A prosthetic hand draws its power from packs that clip to a forearm strap. This holder takes the pack on the little-finger side. Datum: the lower rear edge of the pack's case; forward is toward the wrist.

- Pack: 62.8 mm long, 34 wide, 6.2 high. A toe at the rear, 16 wide, 1.6 high, sticks out 1.7. The front has a notch 13.4 wide with a ledge 1.4 behind the end, 3.7 up.
- The pack's floor, 57 × 30.2, hangs 1.4 below the case, starting 1.6 forward.
- Contact block: 5 × 9 mm, centred 21.8 forward; it needs 4.9 mm below the datum.
- Webbing strap, 38 × 1.5, crosses underneath, centred 27.8 forward.
- A two-wire lead, up to 3.3 mm over both wires, leaves 8.8 forward, on the thumb side, toward the controller.
- The wearer swaps packs daily, by hand and without tools.
- Sweat and knocks. 300 a year.

Daily swaps by hand suggest a hinge-and-snap motion: the toe goes under a block at the rear, the pack swings down, and a catch closes over the front ledge.

The catch is 13 mm wide, 1.2 thick and free over 8.9 mm, of which 8.3 are straight above the rounded root. Passing the ledge bends it by 0.8 mm, a strain of 3 × 1.2 × 0.8 / (2 × 8.3²) = 2.1% over the straight length alone, which PA12 should stand repeatedly if the root is rounded. Each swap stretches the catch's inner side, and in a sharp corner at the floor the strain would be higher and daily bending could start a crack. That corner therefore has a 0.6 mm radius, half the catch's thickness; the 1 mm gap behind the catch has room for it. The holder is printed in nylon powder lying on its side, so the catch bends along the layers and not across them.

The well is 57.4 × 30.6 mm. The pack's floor drops into it with 0.2 mm all round and takes the end loads, so the catch only holds the pack down. Two ribs locate the contact block.

A bridge under the floor takes the strap. The single 3.4 mm lead hole is on the thumb side. The toe's pocket would trap powder, so a hatch opens it from below, with a recess and two pilot holes for a cover.

CAD program (CadQuery, mm):

```python
"""Mirrored battery holder.

Origin in the middle of the front end, level with the floor's underside; X toward the wrist, Y toward the thumb, Z toward the pack.
The brief's datum lies at X = -62.8, Z = 6.3.
"""

import cadquery as cq

PRINT_PLAY = 0.3
SEAM = 0.2
PORT_X = -85
PORT_D = 3.4
STRAP_X, STRAP_W, STRAP_T, BRIDGE_T = -66, 38, 1.5, 1.4
HOLDER_X = -31
HOLDER_L, HOLDER_W, HOLDER_H, HOLDER_SPLIT, HOLDER_BLOCK = 72, 34, 12.5, 6.3, 9
HOLDER_WALL, HOLDER_CORNER, HOLDER_EDGE = 1.4, 4.5, 2.5
CATCH_W, CATCH_T, CATCH_Z, CATCH_BARB, CATCH_GAP = 13, 1.2, 10.3, 0.8, 0.6
CATCH_ROOT = 0.6  # radius at the catch's foot, on the side that each swap stretches
TOE = (1.5, 16, 1.6)
CONTACTS = (5, 9, 3.2)
CONTACTS_X = -41
COVER_AT, COVER, COVER_SCREW_Y = -66.2, (8, 29, 1, 2), 11.7  # under the holder's rear block: long, wide, thick, corner
TAPPING_L = 6.5
TAPPING_PILOT = 1.7


def block(x0, x1, wide, z0, z1):
    """A box between two X and two Z, centred across Y."""
    return cq.Workplane("XY").box(x1 - x0, wide, z1 - z0, centered=(False, True, False)).translate((x0, 0, z0))


def strap_bridge(x, z, wide):
    """A loop under a floor at z, which the strap is threaded through."""
    half, deep = STRAP_W / 2 + 0.5, STRAP_T + 0.1
    low = z - deep - BRIDGE_T
    return (
        cq.Workplane("XZ")
        .polyline([(x - half - 4, z), (x - half - 2, low), (x + half + 2, low), (x + half + 4, z)])
        .close()
        .extrude(wide / 2, both=True)
        .faces("<Z").edges("|Y").fillet(1.5)
        .cut(block(x - half, x + half, 2 * wide, z - deep, z))
    )


PACK_BACK = HOLDER_BLOCK - HOLDER_L
HOLDER_PORT = (PORT_X - HOLDER_X, HOLDER_WALL + PORT_D / 2 + 0.2)
COVER_SCREWS = [(COVER_AT, s * COVER_SCREW_Y) for s in (1, -1)]


def holder_body():
    return (
        block(-HOLDER_L, 0, HOLDER_W, 0, HOLDER_H)
        .edges("|Z").fillet(HOLDER_CORNER)
        .faces(">Z").edges().fillet(HOLDER_EDGE)
        .faces("<Z").edges().fillet(HOLDER_WALL)
    )


def holder_room(z):
    half = HOLDER_W / 2 - HOLDER_WALL - 0.3
    return block(PACK_BACK + HOLDER_WALL + SEAM, -4, 2 * half, z, z + HOLDER_H).edges("|Z").fillet(2)


s = -1

barb = -CATCH_T - SEAM - CATCH_BARB
root = HOLDER_WALL - 0.02  # sunk a little, so that the round runs into the floor
catch = (
    cq.Workplane("XZ")
    .moveTo(-CATCH_T, CATCH_Z)
    .lineTo(-CATCH_T, root + CATCH_ROOT)
    .tangentArcPoint((-CATCH_ROOT, -CATCH_ROOT))
    .lineTo(-CATCH_T, HOLDER_WALL / 2)
    .lineTo(0, HOLDER_WALL)
    .lineTo(0, CATCH_Z - 1)
    .lineTo(1.6, CATCH_Z + 1)
    .lineTo(1.6, CATCH_Z + 2.2)
    .lineTo(-CATCH_T + 0.3, CATCH_Z + 2.2)
    .lineTo(barb, CATCH_Z + 0.4)
    .lineTo(barb, CATCH_Z)
    .close()
    .extrude(CATCH_W / 2, both=True)
    .faces(">X").edges("|Y").fillet(0.5)
)

holder = (
    holder_body()
    .cut(block(PACK_BACK, 5, 2 * HOLDER_W, HOLDER_SPLIT, 20))
    .cut(holder_room(HOLDER_WALL))
    .cut(block(HOLDER_WALL - HOLDER_L, PACK_BACK + 3, TOE[1] + 2 * SEAM, HOLDER_WALL, HOLDER_SPLIT + TOE[2] + PRINT_PLAY))
    .cut(block(-CATCH_T - 1, 5, CATCH_W + 2 * CATCH_GAP, HOLDER_WALL, 20))
    .union(catch)
    .union(strap_bridge(STRAP_X - HOLDER_X, 0, 10))
)

port = cq.Workplane("XZ").pushPoints([HOLDER_PORT]).circle(PORT_D / 2).extrude(s * HOLDER_W)
holder = holder.cut(port)

# two ribs locate the contact block
rib_y = (CONTACTS[1] + 1.4) / 2
ribs = (
    cq.Workplane("XY", origin=(CONTACTS_X, 0, HOLDER_WALL))
    .pushPoints([(0, -rib_y), (0, rib_y)])
    .rect(CONTACTS[0], 1.2)
    .extrude(1.5)
)
holder = holder.union(ribs)

long, wide, thick, corner = COVER
cover = (
    cq.Workplane("XY", origin=(COVER_AT, 0, 0))
    .rect(long + 2 * SEAM, wide + 2 * SEAM)
    .extrude(thick)
    .edges("|Z").fillet(corner + SEAM)
)
opening = cq.Workplane("XY", origin=(COVER_AT, 0, 0)).rect(long + 2 * SEAM, TOE[1] + 2 * SEAM).extrude(HOLDER_WALL)
screws = cq.Workplane("XY").pushPoints(COVER_SCREWS).circle(TAPPING_PILOT / 2).extrude(TAPPING_L + 1)
holder = holder.cut(cover).cut(opening).cut(screws)

result = holder
```
